- Keeps rain out of a drone's granule hopper, and dust in, when the snap-on lid is shut.
- Datum: underside of the lid's roof, centred on the mouth.
- The hopper's rim is a rounded rectangle, 286 x 180 mm outside with 25 mm corners, 3 mm thick. It stops 3.5 mm below the lid's roof.
- The lid's inside is about 286.6 x 180.6 mm at the roof.
- The seal must stay in the lid when it is taken off, and be replaceable by hand.
- The lid's two snap tabs are the only closing force.
- Fertiliser dust and rain; 3,000 a year.

Two snap tabs can't press hard, so the seal has to be soft: foam, 5 mm thick. The closed lid squeezes it to 3.5 mm, or 30%, which also takes up some unevenness along the rim.

It is a flat frame, 288 x 182 mm outside. That is about 0.7 mm a side larger than the lid's inside, so it wedges in place without glue and a worn one pulls out by hand.

The frame is 10 mm wide. The rim is only 3 mm, but a strip that narrow would buckle out of the lid. The extra width lies inside the mouth, where it touches nothing.

With one thickness and no features, it is cut from sheet on a steel-rule die.

The model, in CadQuery:

```python
"""Lid seal, z up. Its top, at z = 5, lies on the datum, the underside of the lid's roof; z = 0 is its lower face, uncompressed."""

import cadquery as cq

MOUTH = (286, 180, 25)
SEAL_T = 5


def mouth(grow=0):
    return (
        cq.Workplane("XY")
        .rect(MOUTH[0] + 2 * grow, MOUTH[1] + 2 * grow)
        .extrude(SEAL_T)
        .edges("|Z")
        .fillet(MOUTH[2] + grow)
    )


seal = mouth(1)  # oversize, to stay in the lid
seal = seal.cut(mouth(-9))

result = seal
```
